A sheet hood of about 55 kg closes the front of a cart and must come off for repairs. This upright holds its right-hand edge to the cart's flat end plate. Measured from the floor and the cart's centreline, the plate has M10 threads at heights of 95, 345 and 595 mm, 858 mm out, and its edge is at 885. The hood's side ends 61 mm in front of the plate, with its outer face 831 mm out, and stays on the upright for good. A cross-piece of the same frame lies on top at 786 mm; the bottom line is at 70. The screws must be reached from outside the hood. Ten are needed a year.

The hood needs a flange to bolt through and an edge to weld to, at right angles. A stock angle of 60 x 60 x 6 in S235 is both, and only has to be sawn to 716 mm and drilled.

One leg lies on the end plate from 825 to 885 mm, outside the hood, so a key reaches every screw. The other leg points forward with its outer face at 831, flush with the sheet, and ends 1 mm short of it. That gap takes the weld.

The three holes lie 33 mm from the heel, and 25, 275 and 525 from the lower end. They are 12 mm for M10, because a welded hood never lands exactly on threads in another weldment. The sawn ends are deburred by 0.4 mm.

The part in FreeCAD (millimetres):

```python
"""Nose jamb.

Its origin is on the heel at mid-length: on the end plate's face, 825 out from the centreline and 428 above the floor.
x points outward, y forward and z up.
"""

import FreeCAD as App
import Part
from FreeCAD import Vector

Y, Z = Vector(0, 1, 0), Vector(0, 0, 1)
LOOSE = {8: 10, 10: 12, 16: 18.5}  # ISO 273 coarse, for covers on the welded frame
END_HALF = 885  # half the width of end plate, nose flange and tail skirt
EDGE_BREAK = 0.4  # on cut edges that a hand meets, where the piece is too large to tumble
SKIRT_LOW = 70
NOSE_ANGLE = 60
NOSE_ANGLE_T = 6
NOSE_TOP = 792
JAMB_X, JAMB_TOP = END_HALF - NOSE_ANGLE, NOSE_TOP - NOSE_ANGLE_T
JAMB_Z = (SKIRT_LOW + JAMB_TOP) / 2
NOSE_SCREW_X = 858
NOSE_ROWS = (95, 345, 595)


def sawn_ends(bar, length):
    """The edges around the upper and the lower end of a bar that lies along z, centred on the origin."""
    return [e for e in bar.Edges if abs(abs(e.CenterOfMass.z) - length / 2) < 1e-4]


def angle_bar(length, a, b, t):
    outline = [(0, 0), (a, 0), (a, t), (t, t), (t, b), (0, b), (0, 0)]
    section = Part.Face(Part.makePolygon([Vector(x, y, -length / 2) for x, y in outline]))
    angle = section.extrude(Z * length)
    return angle.makeChamfer(EDGE_BREAK, sawn_ends(angle, length))


length = JAMB_TOP - SKIRT_LOW
gauge = NOSE_SCREW_X - JAMB_X
stations = [z - JAMB_Z for z in NOSE_ROWS]

angle = angle_bar(length, NOSE_ANGLE, NOSE_ANGLE, NOSE_ANGLE_T)
holes = [Part.makeCylinder(LOOSE[10] / 2, NOSE_ANGLE_T, Vector(gauge, 0, z), Y) for z in stations]

result = angle.cut(holes)
Part.show(result)
```
